- Hose connection on the roof of a welded steel dust box, where fume-laden air enters.
- Datum: the roof's outer face, on the axis of its hole; up is positive.
- Roof: 2 mm steel sheet with a 28.2 mm hole. The joint must be airtight, and nothing may stand out below the sheet.
- Hose: rubber, 31.6 mm bore, pushed on 26 mm from above. A worm clamp with a 9 mm band holds it.
- The hose must end at least 5 mm above the roof, clear of the joint.
- Flow: 52 m³/h of air with silicon dust, up to 100 mbar under the room. The line above comes down through a bulkhead fitting of 25 mm bore, to be kept.
- Height: at most 40 mm above the roof.
- The box is painted. 120 a year.

A piece of plain tube would have to be held at its height and square for welding. Turned from S235 bar, the spigot sets itself: a 28 mm neck, 2 mm long, drops into the roof's hole and ends flush inside, and the step to 32 mm rests on the sheet. The weld runs round that step and closes the joint.

The spigot stands 35 mm high. The hose covers the upper 26 mm, so 9 mm stay free above the roof for the weld bead.

At 32 mm the outside is 0.4 mm larger than the hose's bore, so the rubber grips before the clamp is tightened. The top 3 mm taper to 30 mm to start it.

The bore is 25 mm throughout, so it is no narrower than the bulkhead fitting above. That leaves 3.5 mm of wall under the clamp and 1.5 mm at the neck.

CAD program (CadQuery, mm):

```python
"""Inlet spigot. It has the same bore as the bulkhead fitting through which the line above comes down."""

import cadquery as cq

HOSE_D = 32
BULKHEAD_BORE = 25
BOX_T = 2
INLET_SPIGOT_L = 35
INLET_SPIGOT_NECK = 28

INLET_SPIGOT_OUTSIDE = [(INLET_SPIGOT_NECK, -BOX_T), (INLET_SPIGOT_NECK, 0), (HOSE_D, 0), (HOSE_D, INLET_SPIGOT_L - 3), (HOSE_D - 2, INLET_SPIGOT_L)]
INLET_SPIGOT_INSIDE = [(BULKHEAD_BORE, -BOX_T), (BULKHEAD_BORE, INLET_SPIGOT_L)]

result = (
    cq.Workplane("XZ")
    .polyline([(d / 2, z) for d, z in INLET_SPIGOT_OUTSIDE + INLET_SPIGOT_INSIDE[::-1]])
    .close()
    .revolve(360, (0, 0, 0), (0, 1, 0))
)
```
